The left drive arm of a robot vacuum (100,000 a year) needs its gear train closed against hair and its shafts held at their outboard ends; positions are behind and above the arm's pivot, and outboard from the gear case's inner face. The case ends at 11.5 mm outboard; gears of 12.9, 12.9 and 15.9 mm radius reach 16.6, on 2 mm pins at (15.1, 3.6) and (28.2, 11.8) that end at 16.9 and 21.2, and on the wheel axle at (46, 3.5), whose 9 mm bush, 6 long, starts at 16.6 and carries up to 44 N. The arm swings 19° in a 9.24 mm seat with its face at 19.3, a spring pulls rearward with 3.8 N at 34.5 above the pivot and 12.9 outboard, and the wheel leaves 27 mm of radius free round the axle, up to 24.5 outboard. Three 2.2 mm tapping screws come through the case at (58.2, 20.9), (-13.4, 13.4) and (28.6, -9), and their tips reach 18.

One moulding has to be lid, bearing seat and pivot, and ABS holds these loads. Drums follow the gears with about 0.8 mm of air and 1.8 mm walls; the roof's inside lies at 17.1, half a millimetre past the gears.

The pins enter blind 2.05 mm bores that run 0.6 mm beyond their ends, so a long pin can't hold the joint open. The bush presses into a seat slightly under 9 mm, with a 1.2 mm floor behind it. The seat ends at 23.8, inside the wheel's free space.

A 9 mm trunnion, cored to avoid a sink, turns in the arm's seat. The 11 mm shoulder at its root stands 0.5 mm high and leaves 0.1 mm to the seat's face, which limits outward float.

The spring hooks into a horn 6.4 mm wide and 2.8 mm thick. It bends over 18 mm above the drum: 3.8 × 18 / 19 = 3.6 MPa, low enough for a lasting pull.

Three pilot holes take screws from the case side.

The part in build123d (millimetres):

```python
"""Left gear cover."""

from functools import cache
from math import acos, atan2, cos, degrees, hypot, radians, sin, tan
from build123d import *

DRAFT = 1
PILOT = 1.8
WHEEL_D = 67
AXLE_Z = WHEEL_D / 2
PIVOT_Y = 46
PIVOT_Z = 30
CASE_SPLIT = 11.5
CASE_W = 18.7
CASE_WALL = 1.8
TRUNNION_D = 9
THRUST_D = 11
THRUST_T = 0.5
PINION_TEETH = 12
WHEEL_TEETH = 50
OUTPUT_TEETH = 44
FINE = 0.5
COARSE = 0.7
FINE_SPAN, COARSE_SPAN = FINE * (PINION_TEETH + WHEEL_TEETH) / 2, COARSE * (PINION_TEETH + OUTPUT_TEETH) / 2
BUSH = (6, 9, 6)
HORN_Z = 64.5
HORN_T = 2.8
HORN_HOLE = 2.6
ADD = Mode.ADD
CUT = Mode.SUBTRACT


def polar(r, angle, about=(0, 0)):
    return about[0] + r * cos(radians(angle)), about[1] + r * sin(radians(angle))


def slope(angle):
    return tan(radians(angle))


OUTPUT_AT = (-PIVOT_Y, AXLE_Z - PIVOT_Z)
SECOND_AT = polar(COARSE_SPAN, 25, OUTPUT_AT)
FIRST_ANGLE = degrees(atan2(SECOND_AT[1], SECOND_AT[0]) + acos(hypot(*SECOND_AT) / 2 / FINE_SPAN))
FIRST_AT = polar(FINE_SPAN, FIRST_ANGLE)
LOBES = [(OUTPUT_AT, 16.5), (SECOND_AT, 13.5), (FIRST_AT, 13.5), ((0, 0), 14.2)]
CASE_EARS = [(polar(21.3, 125, OUTPUT_AT), 125), (polar(19, 45), 45)]
RIB_SCREW = (-28.6, -9)  # the third screw lies in a rib outside the drums, in the notch on their underside
CASE_SCREWS = [*(at for at, _ in CASE_EARS), RIB_SCREW]


def outline(points, radius=0):
    """A polygon; a third number at a point rounds that corner."""
    clockwise = sum(a[0] * b[1] - b[0] * a[1] for a, b in zip(points, [*points[1:], points[0]])) < 0
    with BuildSketch() as sketch:
        Polygon(*[p[:2] for p in (points[::-1] if clockwise else points)], align=None)
        for x, y, *own in points:
            if r := own[0] if own else radius:
                fillet(sketch.vertices().sort_by_distance((x, y, 0))[0], r)
    return sketch.sketch


def bar(a, b, width):
    """A strip with round ends from a to b."""
    with BuildSketch() as sketch, Locations(((a[0] + b[0]) / 2, (a[1] + b[1]) / 2)):
        SlotCenterToCenter(hypot(b[0] - a[0], b[1] - a[1]), width, rotation=degrees(atan2(b[1] - a[1], b[0] - a[0])))
    return sketch.sketch


def drafted(sketch, z0, z1, draft=DRAFT):
    """The sketch, extruded from z0 to z1; it narrows on the way."""
    solids = []
    for face in sketch.faces():
        face = face if face.normal_at().Z > 0 else -face
        way = (0, 0, abs(z1 - z0))
        solid = Solid.extrude_taper(face, way, draft) if draft else Solid.extrude(face, way)
        solids.append(Pos(0, 0, z0) * (solid if z1 > z0 else solid.mirror(Plane.XY)))
    return solids


def pad(sketches, z0, z1, draft=DRAFT, mode=ADD, at=Location()):
    sketches = sketches if isinstance(sketches, list) else [sketches]
    add([at * solid for sketch in sketches for solid in drafted(sketch, z0, z1, draft)], mode=mode)


def revolved(section):
    return Solid.revolve(Plane.XZ * outline(section).face(), 360, Axis.Z)


def turn(section, points=((0, 0),), mode=ADD, at=Location()):
    """Revolves a section of (r, z) about an upright axis at each point."""
    solid = revolved(section)
    add([at * Pos(x, y) * solid for x, y in points], mode=mode)


def post(d, z0, z1, points=((0, 0),), draft=DRAFT, mode=ADD, at=Location()):
    turn([(0, z0), (d / 2, z0), (d / 2 - abs(z1 - z0) * slope(draft), z1), (0, z1)], points, mode, at)


def bore(d, z0, z1, points=((0, 0),), lead=0.3, at=Location(), draft=0):
    """A hole from its mouth at z0 to z1, with a lead-in chamfer."""
    mouth = [(d / 2 + lead, z0), (d / 2, z0 + (lead if z1 > z0 else -lead))] if lead else [(d / 2, z0)]
    turn([(0, z0), *mouth, (d / 2 - abs(z1 - z0) * slope(draft), z1), (0, z1)], points, CUT, at)


def cored(d, z0, z1, points=((0, 0),), lead=0.3, at=Location()):
    """A hole with draft for its core pin."""
    bore(d, z0, z1, points, lead, at, 0.55)


def lobes(grow, z0, z1, mode=ADD):
    """One drum round each gear, widest at z0."""
    add([Pos(*at) * revolved([(0, z0), (r + grow, z0), (r + grow - abs(z1 - z0) * slope(DRAFT), z1), (0, z1)]) for at, r in LOBES], mode=mode)


def case_ears():
    return [bar(at, polar(-3.4, angle, at), 5.2) for at, angle in CASE_EARS]


def drum_rib():
    return bar(RIB_SCREW, polar(3.4, 90, RIB_SCREW), 6.8)


def bush_seat(mouth, floor):
    """Behind its lead-in it grips the bush all along: the draft is less than the interference."""
    r, throat = BUSH[1] / 2, floor + 0.9 * (mouth - floor)
    turn([(0, mouth), (r + 0.3, mouth), (r - 0.01, throat), (r - 0.06, floor), (0, floor)], [OUTPUT_AT], CUT)


HORN = HORN_Z - PIVOT_Z
BUSH_Z = (4.8, 16.6)  # each bush lies captive between its seat's floor and the axle's shoulder
PIN_FOOT, PIN_LENGTHS, PIN_ROOM = (0.9, 1.2), (16, 20), 0.6  # the blind holes in case and cover take the longest ISO 2338 pins


@cache
def make_right_gear_cover():
    roof = CASE_W - 1.6
    with BuildPart() as part:
        lobes(CASE_WALL + 0.2, CASE_SPLIT, CASE_W)
        pad([*case_ears(), drum_rib()], CASE_SPLIT, CASE_W)
        pad(bar((0, 14), (0, HORN), 6.4), CASE_SPLIT, CASE_SPLIT + HORN_T)  # horn for the spring's hook
        lobes(0.2, CASE_SPLIT, roof, CUT)
        bore(HORN_HOLE, CASE_SPLIT, CASE_SPLIT + HORN_T, [(0, HORN)], 0)
        turn([(0, CASE_W), (TRUNNION_D / 2, CASE_W), (TRUNNION_D / 2 - 0.05, CASE_W + 4.3), (TRUNNION_D / 2 - 0.4, CASE_W + 4.7), (0, CASE_W + 4.7)])
        post(THRUST_D, CASE_W, CASE_W + THRUST_T)  # this shoulder bears on the face of the trunnion's seat, and limits outward float
        post(5.4, roof, CASE_W + 3, mode=CUT)
        post(4.6, roof, 10.6, [FIRST_AT])
        post(4.6, roof, 16.8, [SECOND_AT])
        ends = [foot + length + PIN_ROOM for foot, length in zip(PIN_FOOT, PIN_LENGTHS)]
        post(5, CASE_W, ends[1] + 1.2, [SECOND_AT])
        for at, mouth, end in zip((FIRST_AT, SECOND_AT), (10.6, 16.8), ends):
            bore(2.05, mouth, end, [at], 0.2)
        post(12.8, BUSH_Z[1], BUSH_Z[1] + BUSH[2] + 1.2, [OUTPUT_AT])
        bush_seat(BUSH_Z[1], BUSH_Z[1] + BUSH[2])
        bore(6.8, BUSH_Z[1] + BUSH[2] + 1.2, BUSH_Z[1], [OUTPUT_AT], 0)
        cored(PILOT, CASE_SPLIT, CASE_W, CASE_SCREWS)
    return part.part


right = make_right_gear_cover()

with BuildPart() as part:
    add(right)
    mirror(about=Plane.YZ, mode=Mode.REPLACE)

result = part.part
```
